The encoder at the back of a servo motor needs a lid that keeps out dust and dripping water and comes off for service. Yearly need: 12,000.

Positions are from the shaft axis, seen from behind with the connectors up; depths run rearward from the joint face.
- The casting in front has a flat face with a 72 mm bore, 6 mm deep, and takes a 69 × 1.5 O-ring.
- That face is 83.3 mm wide from 26.6 mm down to 19.1 mm up, and 66.8 mm wide from 21 mm up to its top edge at 43.5 mm. Below, it steps in to 61.5 mm and slants to a pad 40 mm wide that ends 41.6 mm down.
- Four thread-forming 2.9 mm screws at 29.3 mm to each side and 31.5 mm up, and 38.7 mm to each side and 23 mm down.
- The encoder, 45 mm in diameter, reaches 4.5 mm past the joint face. On its upper side its socket, plug and leads reach 31 mm from the axis and 2.3 mm past the joint face. The shaft can be knocked back 0.8 mm, and nothing may touch.
- At most 28 mm of depth behind the joint.
- The lid must be earthed through the joint face and stand ordinary knocks.

Metal gives the earth path and takes the knocks, so the lid is an A380 die casting, painted outside with its machined faces left bare.

Sealing is radial. A 71.9 mm pilot, 5.5 mm long, enters the bore and carries the O-ring in a groove with a 69.6 mm floor. The gap is 1.2 mm, so the 1.5 mm cord is squeezed 20% however hard the screws are tightened. All four screws stand outside the pilot, so none needs a seal. Only the joint face, pilot and groove are turned.

The plate is 2 mm thick. A round dome, 69 mm across with a 2 mm wall, stands back 7.7 mm, well inside the 28 mm allowed. Its inner floor lies 5.7 mm behind the joint, 1.2 mm beyond the encoder, which still clears after a 0.8 mm knock. The inside is at least 64 mm across, so it clears the plug and leads by over 1 mm. The screw holes are cored with a taper, so they need no drilling.

CAD program (FreeCAD, mm):

```python
"""Rear cover. z = 0 is the joint face and z runs forward, into the bore, so the dome lies at negative z; y is up, toward the connectors."""

import math
import FreeCAD as App
import Part
from FreeCAD import Vector

STOCK = 0.6  # on machined faces
DRAFT, CORE_DRAFT = 1.5, 3
TAPPER_CLEAR = 3.3
LEAD_IN = 0.5
BODY = 87
REAR_L = 33.5
REAR_PLATE = 3.5
COVER_SCREWS = [(side * x, y) for x, y in ((29.3, 31.5), (38.7, -23)) for side in (1, -1)]
COVER_T, COVER_DEPTH, DOME_D = 2, 7.7, 69
COVER_PILOT, COVER_PILOT_H = 71.9, 5.5
ORING_GROOVE = 69.6
ORING_GROOVE_W = 2.15
ORING_Z = 3
BOX_W = 67.8


def lean(depth, angle=DRAFT):
    return depth * math.tan(math.radians(angle))


def outline(corners, z=0, inset=0):
    """A closed wire at height z through corners (x, y) or (x, y, radius), moved to its left by inset."""
    points = [Vector(corner[0], corner[1], z) for corner in corners]
    bends = []
    for i, corner in enumerate(corners):
        before = (points[i] - points[i - 1]).normalize()
        after = (points[(i + 1) % len(points)] - points[i]).normalize()
        n0, n1 = Vector(-before.y, before.x, 0), Vector(-after.y, after.x, 0)
        miter = (n0 + n1) * (1 / (1 + n0.dot(n1)))
        if len(corner) == 3:
            radius = math.copysign(corner[2], before.cross(after).z)  # negative in a right turn
            centre = points[i] + miter * radius
            reach = inset - radius
            middle = (n0 + n1).normalize()
            bends.append([centre + n * reach for n in (n0, middle, n1)])
        else:
            bends.append([points[i] + miter * inset])
    edges = []
    for i, bend in enumerate(bends):
        edges.append(Part.LineSegment(bends[i - 1][-1], bend[0]).toShape())
        if len(bend) == 3:
            edges.append(Part.Arc(*bend).toShape())
    return Part.Wire(edges)


def half_section(corners):
    """A face with corners (radius, z), to revolve about z."""
    return Part.Face(outline(corners)).rotated(Vector(0, 0, 0), Vector(1, 0, 0), 90)


def turn(section):
    """The section revolved about z."""
    return section.revolve(Vector(0, 0, 0), Vector(0, 0, 1), 360)


def both_sides(corners):
    """The corners of a right half, followed by those of the left."""
    return corners + [(-x, *rest) for x, *rest in reversed(corners)]


def ring_groove(floor, z):
    """The section of an O-ring's groove in a spigot, to revolve about z."""
    r, low, high = floor / 2, z - ORING_GROOVE_W / 2, z + ORING_GROOVE_W / 2
    return half_section([(r, low), (r + 3, low), (r + 3, high), (r, high)])


def turned_off(contour, way):
    """What the lathe takes off outside a contour that starts at the free end; way: +1 if that end looks along z."""
    (r0, z0), (r1, _) = contour[0], contour[-1]
    return half_section([(r0, z0 + 2 * way), *contour, (r1, z0 + 2 * way)])


def rear_outline(depth, top, z, inset=0):
    """Outline of the casting in front, which tapers rearward, so deep behind its front plate; the lid takes it at the rear end."""
    one, three = lean(depth, 1), lean(depth, 3)
    side, wall = BODY / 2 - 0.3 - three, BOX_W / 2 - one
    return outline(both_sides([
        (20.3 - one, 0.3 - BODY / 2 + three, 1.5), (20.8 - one, -39 + 2.5 * one, 1.5), (31 - one / 2, -27.7 + 1.5 * one, 2), (side, -27.4 + 1.5 * one, 2.5),
        (side, 19.6 - one, 1.2 + depth / 12), (wall, 21.5 - one, 3), (wall, top, 2)]), z, inset)


def cover_casting():
    inside = DOME_D / 2 - COVER_T
    depth, top = REAR_L - REAR_PLATE, BODY / 2 - 0.3
    plate = Part.makeLoft([rear_outline(depth, top, -COVER_T, lean(COVER_T + STOCK, CORE_DRAFT)),
                           rear_outline(depth, top, STOCK)], True, True)
    dome = turn(half_section([(0, -COVER_DEPTH), (DOME_D / 2 - 0.5, -COVER_DEPTH, 3), (DOME_D / 2, -COVER_T, 0.8), (COVER_PILOT / 2 + 0.8, -COVER_T),
                              (COVER_PILOT / 2 + 0.45, COVER_PILOT_H), (0, COVER_PILOT_H)]))
    casting = plate.fuse(dome).removeSplitter()
    casting = casting.cut(turn(half_section([(0, COVER_T - COVER_DEPTH), (inside - 0.4, COVER_T - COVER_DEPTH, 1.5),
                                             (inside + 0.2, COVER_PILOT_H), (0, COVER_PILOT_H)])))
    hole_r, hole_h = TAPPER_CLEAR / 2 + 0.2, COVER_T + STOCK
    for x, y in COVER_SCREWS:
        casting = casting.cut(Part.makeCone(hole_r, hole_r - lean(hole_h, 6), hole_h, Vector(x, y, -COVER_T)))
    return casting


COVER_FACE = [(COVER_PILOT / 2 - LEAD_IN, COVER_PILOT_H), (COVER_PILOT / 2, COVER_PILOT_H - LEAD_IN), (COVER_PILOT / 2, 0), (57, 0)]

cover = cover_casting()
cover = cover.cut(turn(turned_off(COVER_FACE, 1)))
cover = cover.cut(turn(ring_groove(ORING_GROOVE, ORING_Z)))

result = cover.removeSplitter()
Part.show(result)
```
